- Holds two oily felts in place at a corner of a linear carriage and knocks coarse swarf off the rail before it reaches them.
- One M3 countersunk screw passes through it and clamps it on a steel ring, 6 mm across. The screw is the datum.
- Rail flank 7 mm in front of the screw, with a groove centred on it: 10 mm high at the mouth, 4.4 mm at the floor, 2.8 mm deep, 45° sides.
- A fixed lip 6.1 mm behind the screw may be used against turning.
- From the ring's face to the carriage's end face there are 3 mm; the screw head must not stand proud.
- It must never touch the rail, which passes at up to 4 m/s.
- Four per axis, 2,000 a year; oil and dust.

The plate sees oil, swarf and little force, so stainless 304 needs no coating. It is a flat piece, laser cut, then drilled and countersunk in a jig and tumbled to take off the burrs.

Its front edge repeats the rail's flank and groove at a distance of 0.6 mm. That stops chips larger than the gap while keeping steel off the ground ways.

Thickness is 2.5 mm. The M3 countersink takes 1.7 mm of it, leaving a short straight hole below, and the plate still ends 0.5 mm inside the carriage.

With a single screw the plate could swing into the rail. Its straight back edge therefore lies 6 mm behind the screw, 0.1 mm from the lip, which holds it square. The plate is 12 mm high.

The model, in build123d:

```python
"""Wiper plate."""

import math
from build123d import *

CLEAR = {2: 2.4, 3: 3.4, 4: 4.5, 5: 5.5, 6: 6.6}
SUNK_HEAD = 6.72  # ISO 10642 M3
RAIL_W = 66
WAY_MOUTH = 10
WAY_DEPTH = 2.8
WAY_FLOOR = WAY_MOUTH - 2 * WAY_DEPTH
ROLLER_Y = 40
WIPER_T = 2.5
WIPER_H = 12
WIPER_BACK = 6
WIPER_GAP = 0.6
BELOW = (Align.CENTER, Align.CENTER, Align.MAX)


def bore(d, depth, lead_in=0.0):
    Cylinder(d / 2, depth, align=BELOW, mode=Mode.SUBTRACT)
    if lead_in:
        Cone(d / 2, d / 2 + lead_in, lead_in, align=BELOW, mode=Mode.SUBTRACT)


def level(z, up=1):
    return Plane(origin=(0, 0, z), x_dir=(1, 0, 0), z_dir=(0, 0, up))


def wiper_outline(gap, top=WIPER_H / 2):
    """About its screw; the tongue points to -x, into the rail's groove."""
    side = RAIL_W / 2 - ROLLER_Y + gap
    shift = gap * (math.sqrt(2) - 1)
    tongue = [(side, WAY_MOUTH / 2 - shift), (side - WAY_DEPTH, WAY_FLOOR / 2 - shift)]
    return [(WIPER_BACK, top), (side, top), *tongue, *[(x, -y) for x, y in reversed(tongue)], (side, -WIPER_H / 2), (WIPER_BACK, -WIPER_H / 2)]


with BuildPart() as plate:
    with BuildSketch():
        Polygon(*wiper_outline(WIPER_GAP), align=None)
    extrude(amount=WIPER_T)
    with Locations(level(WIPER_T)):
        bore(CLEAR[3], WIPER_T, (SUNK_HEAD - CLEAR[3]) / 2)

result = plate.part
```
